In a robot's forearm drive, a belt pulley turns the hollow input of a strain wave gear. Design the piece that joins them round a 55 mm pipe. Positions run rearward from the gear's input face.

- Gear input: a 76 mm recess, 2.5 deep, in a face 96 mm across with six M4 threads on an 87 mm circle.
- Ball bearing 75 × 95 × 10, with C3 clearance: its front face at 63.2 mm.
- Pulley: clamps the bearing's inner ring from behind. It has a 75.04 mm register, 3.2 deep, and six screw holes on a 66.5 mm circle.
- A shaft seal 55 × 68 × 8 runs on the pipe near the gear and keeps grease off the belt.
- Speed 3,580 rpm, torque about 2 N m, with frequent reversals: keep inertia low.
- 400 a year.

Torque is only about 2 N m, so inertia decides the material: aluminium 6061-T6, turned, with a 3 mm wall between the ends. The 58 mm bore clears the pipe by 1.5 mm all round.

At the gear, a 75.97 mm spigot 2 long centres a 96 mm flange, 6 thick, with six screw holes. The seal sits in a 68 mm pocket inside it. That pocket ends 1 mm behind the flange, where the 64 mm tube would be too thin to contain it. A 76 mm boss therefore runs on to 12 mm and leaves a 4 mm wall. The seal shuts only the gap round the pipe. The flange's joint with the gear has no seal of its own and would let grease creep out to the belt, so its face gets an unbroken bead of liquid gasket, inside the screw holes, before it is screwed on. The screws squeeze the bead out until metal meets metal, so the bearing's place doesn't shift.

At 63.2 mm, a 79 mm collar stops the bearing. The seat is 75.01 mm: a light grip, because warm aluminium grows into the bearing's clearance. The tube ends 3 mm past the bearing, so the pulley centres there and meets the ring 0.2 mm before it bottoms. Six M4 threads fit in the 8.5 mm wall at that end.

CAD program (CadQuery, mm):

```python
"""Drive tube."""

import math
import cadquery as cq

PLAY = 0.03  # off the shaft, in a pilot
NIP = 0.2  # left open under a ring that clamps a bearing
PITCH = {4: 0.7}
TAP_DRILL = {4: 3.3}
CLEAR = {4: 4.5}

ROLL_INPUT = 42
ROLL_INPUT_D = 96
ROLL_INPUT_PCD = 87
ROLL_PILOT = 76
CASE_FLOOR = 138
ROLL_SEAT = 253
TUBE_BEARING = (75, 95, 10)
PIPE_SEAL = (55, 68, 8)

TUBE_OD, TUBE_BORE, TUBE_FRONT = 64, 58, ROLL_SEAT - ROLL_INPUT
TUBE_SHOULDER = TUBE_FRONT - CASE_FLOOR - (TUBE_BEARING[2] - NIP)
TUBE_GRIP = 0.01  # kept small: the aluminium grows into the bearing's C3 clearance as it warms
TUBE_REAR, TUBE_SEAT, TUBE_FLANGE_T, TUBE_COLLAR_T = TUBE_SHOULDER + TUBE_BEARING[2], TUBE_BEARING[0] + TUBE_GRIP, 6, 5
TUBE_END_Z, TUBE_COLLAR_R, TUBE_PCD = TUBE_REAR + 3, 39.5, 66.5
ROLL_PILOT_R, TUBE_SEAL_FLOOR, TUBE_BOSS_END = (ROLL_PILOT - PLAY) / 2, PIPE_SEAL[2] - 1, 12

# (radius, height), with the chamfers drawn in
DRIVE_TUBE = [
    (PIPE_SEAL[1] / 2, -2 + 0.6),
    (PIPE_SEAL[1] / 2 + 0.6, -2),
    (ROLL_PILOT_R - 0.4, -2),
    (ROLL_PILOT_R, -2 + 0.4),
    (ROLL_PILOT_R, 0),
    (ROLL_INPUT_D / 2 - 0.5, 0),
    (ROLL_INPUT_D / 2, 0.5),
    (ROLL_INPUT_D / 2, TUBE_FLANGE_T),
    (ROLL_PILOT / 2, TUBE_FLANGE_T),
    (ROLL_PILOT / 2, TUBE_BOSS_END),
    (TUBE_OD / 2, TUBE_BOSS_END),
    (TUBE_OD / 2, TUBE_SHOULDER - TUBE_COLLAR_T),
    (TUBE_COLLAR_R, TUBE_SHOULDER - TUBE_COLLAR_T),
    (TUBE_COLLAR_R, TUBE_SHOULDER),
    (TUBE_SEAT / 2, TUBE_SHOULDER),
    (TUBE_SEAT / 2, TUBE_END_Z - 0.6),
    (TUBE_SEAT / 2 - 0.6, TUBE_END_Z),
    (TUBE_BORE / 2 + 0.5, TUBE_END_Z),
    (TUBE_BORE / 2, TUBE_END_Z - 0.5),
    (TUBE_BORE / 2, TUBE_SEAL_FLOOR),
    (PIPE_SEAL[1] / 2, TUBE_SEAL_FLOOR),
]
tube = cq.Workplane("XZ").polyline(DRIVE_TUBE).close().revolve(360, (0, 0), (0, 1))

# The flange's face lies on liquid gasket, inside these holes, which keeps the gear's grease off the belt. It isn't drawn
front_holes = (
    cq.Workplane("XY")
    .polarArray(ROLL_INPUT_PCD / 2, 0, 360, 6)
    .circle(CLEAR[4] / 2)
    .extrude(TUBE_FLANGE_T)
)

# A blind hole is drilled three pitches deeper than it is tapped
thread_depth = 10
drilled_depth = thread_depth + 3 * PITCH[4]
core = TAP_DRILL[4] / 2
thread = (
    cq.Workplane("XZ")
    .polyline([
        (0, -drilled_depth - core * math.tan(math.radians(31))),
        (core, -drilled_depth),
        (core, -thread_depth),
        (4 / 2, -thread_depth),
        (4 / 2, 0),
        (0, 0),
    ])
    .close()
    .revolve(360, (0, 0), (0, 1))
    .val()
)
threads = (
    cq.Workplane("XY", origin=(0, 0, TUBE_END_Z))
    .polarArray(TUBE_PCD / 2, 30, 360, 6)
    .eachpoint(lambda loc: thread.moved(loc))
)

result = tube.cut(front_holes).cut(threads)
```
